- Lid of a small six-rotor toy: covers the electronics and holds the motors down.
- Datum: craft centre, z up from the joint with the lower shell; arms at 30° and every 60°.
- Lower shell: lip 0.6 high and 0.45 thick, set in 0.55 from the shared outline. Its 1.4 mm screws rise to z 3.2 at radius 32.4 and z 2.9 at radius 70.8.
- Motors: 7.0 mm cans at radius 63.5, tops at z 9.9, 1 mm shafts upward; they need air.
- Propellers: hubs start at z 11.5.
- Guards: 9.38 mm collars from z 5 to 9.8 round each motor, two 0.4 mm barbs at z 6.2 across the arm; a 3.2 mm fork at the nose, roof z 4.35.
- Board: 34 mm across, parts to z 11.7, aerial to z 16.1; a light at radius 15.1 between each two arms.
- Switch: 3.5 x 8.5 mm, loose in a pocket of the lower shell, centred at x -19.5 (x points to 0°), top at z 2.8; its 1.5 mm square lever comes out through the wall at 180°, centred at z 0.95, and slides 2 mm along y.
- Power leads: two of 1.2 mm, side by side on a saddle of the lower shell at x 2, y 19.2, floor z 0.3; the lid clamps them there.
- 100,000 a year; 1.5 m drops.

The tallest thing inside is the aerial at z 16.1, so the dome rises to 18 mm with a 1 mm wall. Around it lies a flat deck at 3 mm. ABS, injection moulded, gives screw bosses and motor bores in one shot.

Over each motor stands a 9.4 mm tower with a 7.05 mm bore. Its lid starts 0.2 mm above the can, so the motor is trapped without pressing on it. A 4.4 mm hole passes the shaft, and two windows in the deck let air in to the motor's side. The six notches round the hole bare only the can's top: with 0.025 mm a side between can and bore, next to no air gets past. The tower is 0.02 mm larger than the guard's collar, for a light grip, and two slots up to z 7.25 take the barbs.

The nose boss stands above the deck and fills the guard's fork, so one feature holds a screw and stops the guard turning. Pilot holes are 1.1 mm and end 0.6 mm past the screw tips. Six 1.5 mm holes in the dome's flank let the lights out.

The model, in CadQuery:

```python
"""Upper shell."""

import math
import cadquery as cq

ARMS = (30, 90, 150, 210, 270, 330)
BAYS = (0, 60, 120, 180, 240, 300)
MOTOR_R = 63.5
WALL = 1.0
DRAFT = 1.5
BAY_R, BAY_RADIUS = 27, 21.6
FLARE_RADIUS, FLARE_ANGLE = 30, 25
CHEEK_RADIUS, NOSE_RADIUS, NOSE_ANGLE, TIP_RADIUS = 17, 10, 44, 1.8
LIP_W, LIP_H, LIP_PLAY, LIP_END_R = 0.45, 0.6, 0.1, 66
SHORT_SCREW = 4
LONG_SCREW = 7
PILOT_D = 1.1
BOSS_D = 3.2
TIP_ROOM = 0.6
ROOT_SCREW_R, ROOT_SEAT_Z, ROOT_JOINT_Z = 32.4, -0.8, 0.2
NOSE_SCREW_R, NOSE_SEAT_Z, NOSE_BOSS_Z = 70.8, -4.1, 4.2
MOTOR_L = 20
MOTOR_Z = -10.1
MOTOR_PLAY = 0.2
POWER_WIRE_D = 1.2
DECK_H, DECK_EDGE = 3, 1.4
DOME_FOOT, DOME_FLANK, DOME_SHOULDER, FACET_ANGLE = (23.4, 2.2), (17.6, 9.7), (10.6, 14.3), 8  # twelve facets, creased through the pips
CROWN_FOOT, CROWN_RIM, DOME_H = (11.6, 13.3), (11, 14.3), 18
ACCENT = [(9.2, 1, 14.6, 15.9), (10.2, 1.9, 14, 16.3), (12.5, 2.6, 12.4, 15.8), (15.5, 3.3, 10.2, 14.1),
          (18.5, 3.8, 7.2, 11.5), (21, 3.7, 4, 8.8), (22.6, 3.3, 2.4, 6.8), (23.6, 2.2, 2.4, 5.4)]
RIDGE = [(21, 2.9, 2.2, 6.3), (26, 2.7, 2.2, 5.7), (32, 2, 2.2, 5), (38, 1.3, 2.2, 4.3), (43, 1.1, 2.2, 4.1),
         (49, 1.4, 2.2, 4.3), (54, 1.9, 2.2, 4.7), (57, 2.5, 2.2, 4.9), (59.5, 3.4, 2.2, 4.8)]
PIP = [(14.8, 0.5, 11.1, 11.8), (16.5, 1.8, 9.7, 11.7), (18.5, 2.9, 7.2, 10.8), (20.2, 3.1, 4.8, 9.5),
       (21.6, 2.5, 2.8, 7.3), (22.6, 1.2, 2.4, 3.2)]
PIP_HOLE_R, PIP_HOLE_D = 20.4, 1.5
LIGHT_WAY_D, LIGHT_WAY_Z = 1.4, 8.8  # opens each hole toward its LED
SKIRT_FOOT_D, SKIRT_D, SKIRT_Z = 12.4, 11.6, 5
TOWER_D, TOWER_Z, TOWER_BORE, TOWER_HOLE_D = 9.4, 11, 7.05, 4.4
NOTCHES, NOTCH_FROM, NOTCH_TO, NOTCH_W = 6, 2.9, 4.1, 1.5
WINDOW_AT, WINDOW_SIZE, WINDOW_ANGLE = (55.9, 3.3), (4.4, 2.3), 20
LEAD_IN = 0.3
PLATE_H = 1.9
RIB_T = 0.9
GRIP_AT, GRIP_W, GRIP_SQUEEZE = (2, 19.2, 0.8), 2.6, 0.2  # the shells clamp the power lead between a saddle and a rib
BOARD_D = 34
SWITCH_SIZE = (3.5, 8.5, 3.7)
SWITCH_PLAY = 0.15
KEEPER_X = -20.3
KEEPER_Y = 3.4
LEVER_W = 1.5
LEVER_H = 1.5
SWITCH_TRAVEL = 2
COLLAR_TOP = 9.8
COLLAR_LAND = 2.5
CLIP_SLOT_W, CLIP_SLOT_Z = 2.2, 7.25  # slots in the tower for the guard's barbs
FLOOR_Z = WALL - PLATE_H
LID_Z = MOTOR_Z + MOTOR_L + MOTOR_PLAY
LEVER_Z = FLOOR_Z + SWITCH_SIZE[2] / 2


def turned(body, angles):
    """Copies of body, turned about Z."""
    shape = body.val()
    return cq.Workplane().newObject([shape.moved(cq.Location((0, 0, 0), (0, 0, 1), a)) for a in angles])


def peg(x, y, d, z0, z1, draft=DRAFT):
    """A round boss or core pin, d across at z1 and wider by its draft at its root z0."""
    root = d + 2 * abs(z1 - z0) * math.tan(math.radians(draft))
    return (
        cq.Workplane("XZ")
        .polyline([(0, z0), (root / 2, z0), (d / 2, z1), (0, z1)])
        .close()
        .revolve(360, (0, 0, 0), (0, 1, 0))
        .translate((x, y, 0))
    )


def block(x, y, length, width, z0, z1, draft=DRAFT):
    """A rib or a blade of steel, length by width at z1 and wider by its draft at its root z0."""
    more = 2 * abs(z1 - z0) * math.tan(math.radians(draft))
    return (
        cq.Workplane("XY", origin=(x, y, z0))
        .rect(length + more, width + more)
        .workplane(offset=z1 - z0)
        .rect(length, width)
        .loft(ruled=True)
    )


def bend(start, heading, radius, sweep):
    """The middle and the end of an arc that leaves start at heading and turns by sweep, left if positive."""
    way = math.copysign(radius, sweep)
    h = math.radians(heading)

    def at(angle):
        a = h + math.radians(angle)
        return start[0] + way * (math.sin(a) - math.sin(h)), start[1] + way * (math.cos(h) - math.cos(a))

    return at(sweep / 2), at(sweep)


def star(inset):
    """The outline of both shells at the seam, moved in by inset."""
    centre = BAY_R + BAY_RADIUS
    tip_r = TIP_RADIUS - inset
    slope = math.radians(NOSE_ANGLE)
    neck = (centre * math.cos(math.radians(30)), centre / 2 - BAY_RADIUS - inset)
    flare_mid, flare = bend(neck, 0, FLARE_RADIUS + inset, FLARE_ANGLE)
    cheek_mid, cheek = bend(flare, FLARE_ANGLE, CHEEK_RADIUS - inset, -FLARE_ANGLE)
    nose_mid, nose = bend(cheek, 0, NOSE_RADIUS - inset, -NOSE_ANGLE)
    drop = nose[1] - tip_r * math.cos(slope)
    side = (nose[0] + drop / math.tan(slope), nose[1] - drop)
    tip = (side[0] + tip_r * (1 - math.sin(slope)), 0)

    def at(point, angle, way=1):
        c, s = math.cos(math.radians(angle)), math.sin(math.radians(angle))
        x, y = point[0], way * point[1]
        return x * c - y * s, x * s + y * c

    outline = cq.Workplane("XY").moveTo(*at(neck, ARMS[0], -1))
    for a in ARMS:
        outline = (
            outline
            .threePointArc(at(flare_mid, a, -1), at(flare, a, -1))
            .threePointArc(at(cheek_mid, a, -1), at(cheek, a, -1))
            .threePointArc(at(nose_mid, a, -1), at(nose, a, -1))
            .lineTo(*at(side, a, -1))
            .threePointArc(at(tip, a), at(side, a))
            .lineTo(*at(nose, a))
            .threePointArc(at(nose_mid, a), at(cheek, a))
            .threePointArc(at(cheek_mid, a), at(flare, a))
            .threePointArc(at(flare_mid, a), at(neck, a))
            .threePointArc(at((BAY_R - inset, 0), a + 30), at(neck, a + 60, -1))
        )
    return outline.close().val()


def slab(height, edge, inset):
    """The star from the seam to height, with draft and a rounded edge."""
    rise = height - inset
    top = star(inset + rise * math.tan(math.radians(DRAFT))).moved(cq.Location((0, 0, rise)))
    body = cq.Workplane(obj=cq.Solid.makeLoft([star(inset), top], True))
    return body.faces(">Z").edges().fillet(edge - inset)


def rib(rows, inset):
    """A rounded rib along X; with inset, the hollow under its wide part."""
    rows = [row for row in rows if row[1] > 1.6 or not inset]
    knife = cq.Face.makePlane(100, 100, (0, 0, 0), (0, -1, 0))
    sections = []
    for before, (x, half, foot, crest), after in zip([rows[0], *rows], rows, [*rows[1:], rows[-1]]):
        slope = (after[3] - before[3]) / (after[0] - before[0])
        sink = inset * math.hypot(1, slope)
        ellipse = cq.Face.makeFromWires(
            cq.Wire.makeEllipse(
                half - inset, crest - foot + inset / 2, cq.Vector(0, 0, 0), cq.Vector(0, 0, 1), cq.Vector(1, 0, 0)
            )
        )
        upper = max(ellipse.split(knife).Faces(), key=lambda face: face.Center().y).clean()
        plane = cq.Plane((x, 0, foot - sink - inset / 2), (0, 1, 0), (1, 0, 0))
        sections.append(upper.moved(cq.Location(plane)).outerWire())
    return cq.Workplane(obj=cq.Solid.makeLoft(sections))


def dome(inset):
    """The faceted flank with the round crown on it; with inset, the room under them."""
    def sunk(point, slope):
        return point[0] - inset * math.sin(math.radians(slope)), point[1] - inset * math.cos(math.radians(slope))

    foot, flank, shoulder = sunk(DOME_FOOT, 60), sunk(DOME_FLANK, 44), sunk(DOME_SHOULDER, 30)
    section = (
        cq.Workplane("XZ")
        .moveTo(-foot[0], WALL)
        .lineTo(foot[0], WALL)
        .lineTo(*foot)
        .threePointArc(flank, shoulder)
        .lineTo(-shoulder[0], shoulder[1])
        .threePointArc((-flank[0], flank[1]), (-foot[0], foot[1]))
        .close()
        .extrude(BAY_R, both=True)
    )
    part = cq.Workplane("XY").circle(BAY_R).extrude(DOME_H)
    for angle in (bay + side * FACET_ANGLE for bay in BAYS[:3] for side in (1, -1)):
        part = part.intersect(section.rotate((0, 0, 0), (0, 0, 1), angle))

    top, rim, foot = (0, DOME_H - inset), sunk(CROWN_RIM, 30), sunk(CROWN_FOOT, 30)
    half = math.atan2(top[1] - rim[1], rim[0])  # half the angle of the crown's arc, which is level at the top
    radius = rim[0] / math.sin(2 * half)
    crown = (
        cq.Workplane("XZ")
        .moveTo(*top)
        .threePointArc((radius * math.sin(half), top[1] - radius * (1 - math.cos(half))), rim)
        .lineTo(*foot)
        .lineTo(0, foot[1])
        .close()
        .revolve(360, (0, 0, 0), (0, 1, 0))
    )
    return part.union(crown)


def upper_body(inset):
    """The upper shell's outside as one solid; with inset, the room in it."""
    lid = TOWER_Z - inset / WALL * (TOWER_Z - LID_Z)
    tower_r = TOWER_D / 2 - inset / WALL * (TOWER_D - TOWER_BORE) / 2
    if inset:
        barrel = [(tower_r + inset / 2, SKIRT_Z - inset), (tower_r + 0.07, SKIRT_Z), (tower_r, lid)]
    else:
        barrel = [(tower_r + 0.1, SKIRT_Z), (tower_r, COLLAR_TOP - COLLAR_LAND), (tower_r, COLLAR_TOP), (tower_r - 0.1, lid - LEAD_IN), (tower_r - 0.1 - LEAD_IN, lid)]
    profile = [(0, WALL), (SKIRT_FOOT_D / 2 - 1.2 * inset, WALL), (SKIRT_D / 2 - 1.2 * inset, SKIRT_Z - inset), *barrel, (0, lid)]
    tower = cq.Workplane("XZ").polyline(profile).close().revolve(360, (0, 0, 0), (0, 1, 0))
    return (
        slab(DECK_H, DECK_EDGE, inset)
        .union(dome(inset))
        .union(turned(rib(RIDGE[:3] if inset else RIDGE, inset), ARMS))
        .union(turned(rib(ACCENT[:-1] if inset else ACCENT, inset), ARMS))
        .union(turned(tower.translate((MOTOR_R, 0, 0)), ARMS))
        .union(turned(rib(PIP, inset), BAYS))
    )


def lip(inset, height, end):
    """The band between inset and the inside of the wall, on which the shells overlap."""
    band = cq.Workplane("XY").newObject([star(inset), star(WALL + 0.2)]).toPending().extrude(height)
    return band.intersect(cq.Workplane("XY").circle(end).extrude(height))


def clip_slots():
    """The two slots of a tower in which the guard's barbs catch; the collar hides them."""
    return peg(MOTOR_R, 0, TOWER_D + 0.06, WALL, CLIP_SLOT_Z, 2 * DRAFT).intersect(
        block(MOTOR_R, 0, CLIP_SLOT_W, 2 * SKIRT_D, 0, CLIP_SLOT_Z + WALL)
    )


def light_way():
    """An arch in the inside of a pip, from its LED to its hole."""
    r = LIGHT_WAY_D / 2
    return (
        cq.Workplane("YZ", origin=(PIP_HOLE_R, 0, 0))
        .moveTo(-r, LIGHT_WAY_Z - 2 * WALL)
        .lineTo(r, LIGHT_WAY_Z - 2 * WALL)
        .lineTo(r, LIGHT_WAY_Z)
        .threePointArc((0, LIGHT_WAY_Z + r), (-r, LIGHT_WAY_Z))
        .close()
        .extrude(BOARD_D / 2 - PIP_HOLE_R)
    )


def make_upper_shell():
    room = (
        upper_body(WALL)
        .cut(turned(peg(ROOT_SCREW_R, 0, BOSS_D, SKIRT_Z, ROOT_JOINT_Z), ARMS))
        .cut(turned(block(NOSE_SCREW_R, 0, BOSS_D, 4 * BOSS_D, SKIRT_Z, 0), ARMS))
    )
    for side in (1, -1):  # two ribs keep the switch in its pocket
        room = room.cut(block(KEEPER_X - 2, side * KEEPER_Y, 4, RIB_T, TOWER_Z, FLOOR_Z + SWITCH_SIZE[2] + SWITCH_PLAY))
    x, y, z = GRIP_AT  # the rib that clamps the power lead
    room = room.cut(block(x, y + WALL, RIB_T, GRIP_W + 2.6, DOME_H, z + (POWER_WIRE_D - GRIP_SQUEEZE) / 2, 0.6))

    # the nose boss, which also keys the guard
    boss = (
        cq.Workplane("XY", origin=(NOSE_SCREW_R - BOSS_D / 2, 0, WALL))
        .slot2D(2 * BOSS_D, BOSS_D)
        .extrude(NOSE_BOSS_Z - WALL, taper=2 * DRAFT)
    )
    part = (
        upper_body(0)
        .union(turned(boss, ARMS))
        .cut(room)
        .cut(lip(WALL - LIP_W - LIP_PLAY, LIP_H + LIP_PLAY, LIP_END_R + LEAD_IN))
    )

    # shaft hole of each tower, and the notches over the can's top
    lid = cq.Workplane("XY", origin=(0, 0, TOWER_Z))
    shaft_hole = lid.circle(TOWER_HOLE_D / 2).extrude(LID_Z - TOWER_Z, taper=2 * DRAFT)
    notch = (
        cq.Workplane("XY", origin=(0, 0, TOWER_Z))
        .polyline([(NOTCH_FROM, 0), (NOTCH_TO, -NOTCH_W / 2), (NOTCH_TO, NOTCH_W / 2)])
        .close()
        .extrude(LID_Z - TOWER_Z, taper=2 * DRAFT)
    )
    openings = shaft_hole.union(turned(notch, [i * 360 / NOTCHES for i in range(NOTCHES)]))
    part = part.cut(turned(openings.translate((MOTOR_R, 0, 0)), ARMS))

    for side in (1, -1):  # windows beside the towers
        window = (
            cq.Workplane("XY", origin=(WINDOW_AT[0], side * WINDOW_AT[1], WALL))
            .slot2D(*WINDOW_SIZE, side * WINDOW_ANGLE)
            .extrude(SKIRT_Z)
        )
        part = part.cut(turned(window, ARMS))

    # light holes
    light_hole = cq.Workplane("XY", origin=(PIP_HOLE_R, 0, DECK_H)).circle(PIP_HOLE_D / 2).extrude(DOME_H)
    part = part.cut(turned(light_hole, BAYS)).cut(turned(light_way(), BAYS))

    part = part.cut(turned(clip_slots(), ARMS))
    for r, tip in ((ROOT_SCREW_R, ROOT_SEAT_Z + SHORT_SCREW), (NOSE_SCREW_R, NOSE_SEAT_Z + LONG_SCREW)):
        part = part.cut(turned(peg(r, 0, PILOT_D - 0.04, 0, tip + TIP_ROOM, 0.6), ARMS))
    return part.cut(lever_notch())


def lever_notch():
    return block(-BAY_R, 0, 3 * WALL, LEVER_W + SWITCH_TRAVEL + 4 * SWITCH_PLAY, 0, LEVER_Z + LEVER_H / 2 + 0.2)


result = make_upper_shell()
```
